- Joins a gear motor to the end of a cylindrical bearing housing. The whole drive is pushed through a 48 mm bore in a wall, motor first.
- Motor: 32 mm across, 20 mm pilot 2 mm high, four M3 threads 6.5 mm deep on a 26 mm circle.
- Housing: end spigot 34 mm across and 1.5 mm long, four M3 threads 7 mm deep on a 41 mm circle, turned 45° from the motor's.
- A spacer tube, 23.9 mm outside and 20.5 mm inside, stands on the plate and holds the bearings' outer rings. It must find a face 8 mm from the motor's.
- The driven shaft ends in the clutch's cup, 18 mm across, which starts 2.5 mm from the motor's face and turns inside the plate.
- Torque: 12 N m, at which a clutch slips. Motor and bearings must be in line.
- Dry inside. Ten a year.

Alignment settles the process. Both pilots are round and share one axis, so the plate is turned from 6061-T6, then drilled and counterbored on the mill.

It is 47 mm across, to pass the wall's 48 mm bore. One side has a 20 mm seat, 2.5 mm deep, for the motor's pilot. The other has a 34 mm recess, 2 mm deep, for the housing's spigot, and the spacer stands on that recess's floor, 8 mm from the motor. The rim is 10 mm thick. A 19 mm hole joins seat and recess, and clears the clutch's cup by 0.5 mm all round.

The motor's screws go in from the recess. Their heads must not lift the spacer, so they sink into counterbores 3.5 mm deep, with 4.5 mm of plate under them. The housing's screws go in from the motor's side, where their heads pass the motor's body by 1.75 mm.

At 12 N m each motor screw holds 12 / (4 × 0.013) = 231 N, which the clamped faces carry by friction if the screws are A4-80, tightened to 1.2 N m: each then clamps with 1.2 / (0.2 × 0.003) = 2000 N, and at a friction of 0.15 that holds 300 N. A4-70 screws, at 0.9 N m, would hold only 225 N.

CAD program (build123d, mm):

```python
"""Motor plate."""

import math
from build123d import *

LEAD_IN = 0.5
CLEAR = {3: 3.4, 4: 4.5, 5: 5.5, 6: 6.6, 10: 10.5}
CARTRIDGE_D = 48
MOTOR_PLATE_T, MOTOR_PLATE_BOLTS, MOTOR_PLATE_PILOT = 8, 41, 34
MOTOR_PILOT = 20
MOTOR_BOLTS = 26
X = Vector(1, 0, 0)
Z = Vector(0, 0, 1)
CUT = Mode.SUBTRACT


def seat(origin, z=Z, x=None):
    """A place with its z, and if it matters its x, pointing the given ways."""
    return Location(Plane(origin, x_dir=x or (X if abs(Vector(z).X) < 1e-6 else Z.cross(z)), z_dir=z))


def circle_of(d, count, z=0.0, start=45):
    return [(d / 2 * math.cos(a), d / 2 * math.sin(a), z) for a in (math.radians(start + 360 * k / count) for k in range(count))]


def outline(points, radius=0.0):
    """A polygon with rounded corners."""
    if sum(a[0] * b[1] - a[1] * b[0] for a, b in zip(points, [*points[1:], points[0]])) < 0:
        points = points[::-1]
    with BuildSketch(mode=Mode.PRIVATE) as sketch:
        Polygon(*points, align=None)
        if radius:
            fillet(sketch.vertices(), radius)
    return sketch.sketch


def turned(profile, mode=Mode.ADD):
    """Revolves (diameter, z) points about z; a third number chamfers that corner."""
    corners, points = [Vector(p[0] / 2, p[1]) for p in profile], []
    for k, (p, here) in enumerate(zip(profile, corners)):
        sides = (corners[k - 1], corners[(k + 1) % len(corners)])
        points += [here + (side - here).normalized() * p[2] for side in sides] if len(p) > 2 else [here]
    revolve(Plane.XZ * outline([(p.X, p.Y) for p in points]), Axis.Z, mode=mode)


def drill(points, out, d, depth, lead_in=0.0):
    """Holes into a face that looks toward out."""
    with Locations(*(seat(p, out) for p in points)):
        Cylinder(d / 2, depth, align=(Align.CENTER, Align.CENTER, Align.MAX), mode=CUT)
        if lead_in:
            Cone(d / 2, d / 2 + lead_in, lead_in, align=(Align.CENTER, Align.CENTER, Align.MAX), mode=CUT)


def motor_holes():
    drill(circle_of(MOTOR_BOLTS, 4, MOTOR_PLATE_T), Z, CLEAR[3], MOTOR_PLATE_T)
    drill(circle_of(MOTOR_BOLTS, 4, MOTOR_PLATE_T), Z, 6, 3.5)


t = MOTOR_PLATE_T
with BuildPart() as part:
    turned([(MOTOR_PILOT, 0, LEAD_IN), (CARTRIDGE_D - 1, 0, LEAD_IN), (CARTRIDGE_D - 1, t + 2, LEAD_IN), (MOTOR_PLATE_PILOT, t + 2, LEAD_IN), (MOTOR_PLATE_PILOT, t), (MOTOR_PILOT - 1, t), (MOTOR_PILOT - 1, 2.5), (MOTOR_PILOT, 2.5)])
    motor_holes()
    drill(circle_of(MOTOR_PLATE_BOLTS, 4, t + 2, 0), Z, CLEAR[3], t + 2)

result = part.part
```
